Please design the tread of a loose step that unsteady patients use to climb onto a training platform. Datum: the tread's centre, at its underside. Four legs of 28 mm bar carry it at x = ±262 and y = ±140 mm, each with an M10 thread in its top. The legs' feet are discs 60 mm across. The tread must not reach past the outer line of the feet, or a foot on its edge tips the step.

A 3 mm rubber mat of the same outline is glued on top, so the upper face must be flat. The underside is 122 mm above the floor, and the mat's top may be at most 150. One foot can bring 1,500 N anywhere, and the tread shouldn't feel springy. Staff carry the step about. We make 150 a year.

Staff lift this step, so I use aluminium, and 5052-H32 plate is strong enough and cuts well by laser. The thickness is set by feel, not strength. Taken as a beam between the legs, 524 mm long and 285 mm wide at its narrowest, a 15 mm plate sags 0.8 mm under 1,500 N and sees 18 MPa. That is for a foot in the middle. On a long edge, the near half of the width carries most of the load. If it carried all of it, the plate would sag 1.6 mm and see 37 MPa, still far below its yield strength of about 190 MPa. A 10 mm plate would hold too, but would sag 2.7 mm in the middle and up to 5.4 mm at the edge.

The outline is 580 x 335 mm with 55 mm corners. The feet's outer line is 584 x 340 mm, so every edge lies just inside it. One long side is hollowed by 50 mm in a wide curve, with rounded ends.

Four countersunk M10 screws hold the plate on its legs, with their heads flush under the mat. With the mat, the step is 122 + 15 + 3 = 140 mm high. The edges are broken on the router before coating.

The model, in CadQuery:

```python
"""Step plate."""

import cadquery as cq

CLEAR = {3: 3.4, 4: 4.5, 5: 5.5, 6: 6.6, 8: 9.0, 10: 11.0, 12: 13.5}  # ISO 273 medium
SINK = 2.24  # ISO 10642 head over thread diameter

STEP = (580, 335)
STEP_CORNER = 55
STEP_SCOOP = 50
STEP_SCOOP_R = 420
STEP_T = 15
STEP_HALVES = (262, 140)


scoop = (
    cq.Workplane("XY")
    .center(0, STEP_SCOOP - STEP[1] / 2 - STEP_SCOOP_R)
    .circle(STEP_SCOOP_R)
    .extrude(STEP_T)
)

plate = (
    cq.Workplane("XY")
    .rect(*STEP)
    .extrude(STEP_T)
    .edges("|Z")
    .fillet(STEP_CORNER)
    .cut(scoop)
)

plate = (
    plate.edges("|Z")
    .edges("<Y")
    .sort(lambda e: e.Center().x)[1:3]
    .fillet(2 * STEP_CORNER)
)

result = (
    plate.faces(">Z")
    .workplane(origin=(0, 0, STEP_T))
    .rarray(2 * STEP_HALVES[0], 2 * STEP_HALVES[1], 2, 2)
    .cskHole(CLEAR[10], SINK * 10, 90)
)
```
